This part is the backbone of a 2.8 kg quadcopter and the case of its battery. Positions are from its middle, along its axis.

- Inside lie bundles of four cells, 45.3 mm across, with bare metal plates at their ends and cables beside them.
- A metal ring is bonded into each end on a 53.4 mm seat; its shoulder stands at 225 mm.
- The pod and housing close round it with a 57 mm opening.
- A socket's 19.7 mm round spigot enters from one side at 0.
- A 5 mm push-in vent sits on top, 12 mm toward the nose.
- 2 mm pins enter from the top at 54 and 169.8 mm each way. They set the angle of what is bonded to the tube there.
- Each end carries up to 32 N upward, acting 245 mm from the middle, and up to 4 N m of twist.
- Outdoor use, rain included. 100 a year.

The cells lie only about 4 mm from the wall, so I want a tube that insulates. Roll-wrapped phenolic laminate does. A 53.6 mm bore with a 1.2 mm wall is not a stock size, so the tube is wrapped to order on a 53.6 mm mandrel and ground to 56 mm outside. One mandrel serves every batch, which suits 100 a year. Then saw to 450 mm, drill, lacquer against moisture.

The bore is 53.6 mm, which leaves 0.1 mm of adhesive round the rings. An outside of 56 mm passes the 57 mm opening and gives a 1.2 mm wall. Bending at the middle is 32 N x 245 mm = 7.8 N m. On a section modulus of about 2,770 mm³ that is 3 MPa, so the wall has ample strength even with the holes.

The 20 mm socket hole pierces one side only, at half height, where bending stress is least. The vent hole is 5 mm. The four pin holes are 2.1 mm and go through the top wall only. All are drilled in one jig, because any twist between the pins would turn one arm against the other.

The model, in build123d:

```python
"""Fuselage tube."""

from build123d import *

BOOM_X = 245
TUBE_D = 56
TUBE_BORE = 53.6
TUBE_END = 225
DOCK_HOLE = 20
BREATHER_X = -12
BREATHER_HOLE = 5
CLOCK_PIN_D = 2
BULKHEAD_Z = -79
BULKHEAD_T = 2
CLOCK_Z = BULKHEAD_Z + BULKHEAD_T + 1.8
SADDLE_X = 54
SADDLE_WALL = 2.6
DOCK_X = -31
DOCK_Y = 35
DOCKS = [(DOCK_X, DOCK_Y), (0, -DOCK_Y)]  # the pod's plugs: to the housing, to the battery
CUT = Mode.SUBTRACT


def discs(places, d, plane=Plane.XY):
    with BuildSketch(plane) as sketch:
        with Locations(*places):
            Circle(d / 2)
    return sketch.sketch


def side(y):
    """The plane of x and z at y; it faces -y."""
    return Plane.XZ.offset(-y)


CLOCK_PINS = [(way * x, d / 2) for x, d in ((SADDLE_X, TUBE_D + 2 * SADDLE_WALL), (BOOM_X + CLOCK_Z, TUBE_D)) for way in (-1, 1)]  # x, z of the top

with BuildPart() as part:
    extrude(discs([(0, 0)], TUBE_D, Plane.YZ), TUBE_END, both=True)
    extrude(discs([(0, 0)], TUBE_BORE, Plane.YZ), TUBE_END, both=True, mode=CUT)
    extrude(discs([(DOCKS[1][0], 0)], DOCK_HOLE, side(0)), TUBE_D, mode=CUT)
    extrude(discs([(BREATHER_X, 0)], BREATHER_HOLE), TUBE_D, mode=CUT)
    extrude(discs([(x, 0) for x, z in CLOCK_PINS], CLOCK_PIN_D + 0.1), TUBE_D, mode=CUT)

result = part.part
```
